The hollow bridge beam of a gantry, 128 mm wide and 120 high, needs a closing piece at its drive end. Positions are across from the beam's middle and up from its underside, in mm. The beam's end has M5 threads at (58, 7), (58, 39) and (-58, 7); on the negative side its wall is cut away from height 24 to 92. Two brackets inside the beam carry the belt pulley and must hang on this piece; their centre lines are at -31 and 29, each with M5 threads at heights 20, 50 and 80. The belt's two strands together pull them into the beam with up to 1440 N. A sheet lid on top is screwed down at 30 to each side, and a chain's towing arm sits on the outer face at (-52, 62) and (-52, 102), both with M4. 200 a year.

Everything here is flat, so a plate does it: 128 x 120, the beam's own outline, with 2 mm corners. It is laser cut from 6061, then drilled, tapped and powder coated.

The belt pulls the brackets inward, which presses the plate onto the beam's end. So three M5 screws only have to locate it. Even with two thirds of the pull on one bracket, 34 from the side wall, the plate bends with 960 x 34 = 33 N m. At 8 thick, and 120 high less three holes, that is about 30 MPa. The gap in the beam's wall raises this locally, but 6061-T6 yields at about 240.

The 8 thickness is also what the lid needs: its M4 threads go 12 deep into the top edge and leave 2 of metal at each side. The towing arm's M4 threads go straight through. Six 5.5 holes take the brackets' screws from outside, so the whole drive can be built on the plate first.

The model, in CadQuery:

```python
"""Beam drive end."""

import cadquery as cq

SIDES = (-1, 1)
CLEAR = {3: 3.4, 4: 4.5, 5: 5.5, 6: 6.6, 8: 9, 12: 13}
END_T = 8
BEAM_W = 128
BEAM_H = 120
BEAM_PORT_U = 58
BEAM_PORT_W = (7, 39)
X_BRACKET_U = -36
BRACKET_T = 10
OUTBOARD_U = 23
STRIP_SCREW_U = 30
TOW_SCREWS = ((-52, 62), (-52, 102))
BEARINGS = {6000: (10, 26, 8, 15.1), 6001: (12, 28, 8, 17.1), 6002: (15, 32, 9, 20.4), 6004: (20, 42, 12, 27), 7001: (12, 28, 8, 17.1)}

BEAM_PORTS = [(s * BEAM_PORT_U, w) for s in SIDES for w in BEAM_PORT_W]
DRIVE_END_PORTS = [(u, w) for u, w in BEAM_PORTS if u > 0 or w == BEAM_PORT_W[0]]
BRACKET_SCREW_W = (20, 50, 80)
BRACKET_SCREWS = [(u, w) for u in (X_BRACKET_U + BRACKET_T / 2, OUTBOARD_U + BEARINGS[6004][2] / 2) for w in BRACKET_SCREW_W]


def beam_end(ports):
    return (
        cq.Workplane("XY")
        .box(BEAM_W, END_T, BEAM_H, centered=(True, False, False))
        .edges("|Y")
        .fillet(2)
        .copyWorkplane(cq.Workplane("XZ"))
        .pushPoints(ports)
        .hole(CLEAR[5])
        .copyWorkplane(cq.Workplane("XY", origin=(0, END_T / 2, BEAM_H)))
        .pushPoints([(s * STRIP_SCREW_U, 0) for s in SIDES])
        .hole(4, 12)
    )


end = (
    beam_end(DRIVE_END_PORTS + BRACKET_SCREWS)
    .copyWorkplane(cq.Workplane("XZ"))
    .pushPoints(TOW_SCREWS)
    .hole(4)
)

result = end
```
